- Body of the dirt basket that lifts out of a pool robot. 60,000 a year.
- Datum: basket's centre; y to the rear; z up from its lower rim.
- Room: x ±117, y −63…+55.
- The upper rim seals on a flat duct at z 200, pushed up with 56 N through the floor.
- Filter panels snap in from inside. They fill openings 150 high about z 101, 196 wide front and rear and 72 wide at the sides, and grip an edge 2.4 thick.
- Floor: hinged on 3 mm pins along x at y −55.5, z 0, x ±96…108. Its knuckles fill x ±96…104.7. A rear hook, 14 wide, catches on a sill at z 14.
- Handle: 3 mm pins along x at y 0, z 192.5. Legs' outer faces at x ±110.2, 9 thick; folds to the rear, stands upright when lifting.
- Lift: 50 N, with 1 kg of wet dirt.

The frame only has to hold four panels, a floor and a handle, so it is little more than corner posts and two rims. PP is tough, light, and unharmed by pool water.

It measures 230 × 103 mm at the bottom, is 200 high, and has 2.4 mm walls to suit the panels. That leaves posts about 16 mm wide beside the large windows.

The outside narrows 0.6° upward. The inside is drawn from below up to z 186, and from above over that, where the handle lies. Four slides form the windows, the pin holes and the floor's hinge lugs.

Each handle pin takes 25 N on about 2.3 mm of wall, under 4 MPa. Small ribs beside the pivots stop the handle upright, and two rests hold it level when folded, below the sealing rim.

The floor's hook catches in a window in the rear wall, so the frame needs no moving latch.

The part in OpenSCAD (millimetres):

```openscad
// Basket frame. The brief's datum lies at x 0, y 223.5, z 44 here.

$fn = 96;
eps = 0.01;

DRAFT = 0.7;  // degrees, on walls along a mould's pull
SIDES = [1, -1];
PIN_D = 3;
BASKET_HALF = 115;
BASKET_Y = [172, 275];
BASKET_Z = [44, 244];
BASKET_WALL = 2.4;
BAIL_Z = 236.5;
FLOOR_HINGE = [168, 44];
BASKET_MID = (BASKET_Y[0] + BASKET_Y[1]) / 2;
BASKET_DRAFT = 0.6;
PANEL_Z = [70, 220];
PANEL_WIDE = 196;
PANEL_NARROW = 72;

shelf = BAIL_Z - 6.6;
inner = BASKET_HALF - BASKET_WALL - 2;

function polar(r, angle, centre = [0, 0]) = centre + r * [cos(angle), sin(angle)];

// A block of these sizes at z0, narrowing toward z1.
module rib(x0, x1, y0, y1, z0, z1) {
    loss = 2 * (z1 - z0) * tan(DRAFT);
    translate([(x0 + x1) / 2, (y0 + y1) / 2, z0])
        linear_extrude(height = z1 - z0, scale = [1 - loss / (x1 - x0), 1 - loss / (y1 - y0)])
            square([x1 - x0, y1 - y0], center = true);
}

// The same with corner radius r at z0; z1 may lie below z0.
module rounded_rib(x0, x1, y0, y1, z0, z1, r, draft = DRAFT) {
    high = abs(z1 - z0);
    tip = r - high * tan(draft);
    hull()
        for (x = [x0 + r, x1 - r], y = [y0 + r, y1 - r])
            translate([x, y, min(z0, z1)])
                cylinder(h = high, r1 = z1 > z0 ? r : tip, r2 = z1 > z0 ? tip : r);
}

module box(x0, x1, y0, y1, z0, z1) {
    translate([x0, y0, z0]) cube([x1 - x0, y1 - y0, z1 - z0]);
}

// A round bar along x, at [y, z].
module rod(d, x0, x1, at) {
    translate([x0, at[0], at[1]]) rotate([0, 90, 0]) cylinder(h = x1 - x0, d = d);
}

// The shapes, and their mirror images on the other side.
module both() {
    children();
    mirror([1, 0, 0]) children();
}

// The middle of each window, on the inner face of the wall; z points outward and y up.
module panel_places(wide) {
    z = (PANEL_Z[0] + PANEL_Z[1]) / 2;
    inset = BASKET_WALL + (z - BASKET_Z[0]) * tan(BASKET_DRAFT);
    reach = (wide ? BASKET_Y[1] - BASKET_MID : BASKET_HALF) - inset;
    for (s = SIDES)
        translate([0, BASKET_MID, z])
            rotate([0, 0, wide ? 90 + 90 * s : 90 * s])
                translate([0, -reach, 0])
                    rotate([90 - BASKET_DRAFT, 0, 0])
                        children();
}

module basket_body(inset, bottom = BASKET_Z[0], top = BASKET_Z[1]) {
    rounded_rib(inset - BASKET_HALF, BASKET_HALF - inset, BASKET_Y[0] + inset, BASKET_Y[1] - inset,
                bottom, top, 7 - inset, BASKET_DRAFT);
}

module basket_windows() {
    half = (PANEL_Z[1] - PANEL_Z[0]) / 2;
    for (w = [PANEL_WIDE, PANEL_NARROW])
        panel_places(w == PANEL_WIDE) box(-w / 2, w / 2, -half, half, -1, 4);
    box(-9, 9, BASKET_Y[1] - 4, BASKET_Y[1] + 1, 58, 64);
    both() rod(PIN_D + 0.25, BASKET_HALF - 6, BASKET_HALF + 1, [BASKET_MID, BAIL_Z]);
}

// stops of the handle
module handle_stops() {
    rib(inner - 4, inner + 1, BASKET_MID - 7.3, BASKET_MID - 4.55, shelf, BASKET_Z[1] - 0.5);
    box(inner - 5, inner + 1, BASKET_MID + 30, BASKET_MID + 40, shelf, BAIL_Z - 4.5);
}

module hinge_ear() {
    z = FLOOR_HINGE[1];
    translate([BASKET_HALF - 10, 0, 0])
        rotate([90, 0, 90])
            linear_extrude(height = 3)
                polygon([
                    for (a = [150:3.75:360]) polar(3.8, a, FLOOR_HINGE),
                    [BASKET_Y[0] + 1.6, z],
                    [BASKET_Y[0] + 1.6, z + 11]
                ]);
}

difference() {
    union() {
        difference() {
            basket_body(0);
            basket_body(BASKET_WALL, BASKET_Z[0] - eps, shelf);
            rounded_rib(-inner - 0.2, inner + 0.2, BASKET_Y[0] + 4.2, BASKET_Y[1] - 4.2,
                        BASKET_Z[1] + 0.1, shelf - 1, 2.8);
        }
        both() {
            handle_stops();
            hinge_ear();
        }
    }
    basket_windows();
    both() rod(PIN_D + 0.25, BASKET_HALF - 11, BASKET_HALF, FLOOR_HINGE);
}
```
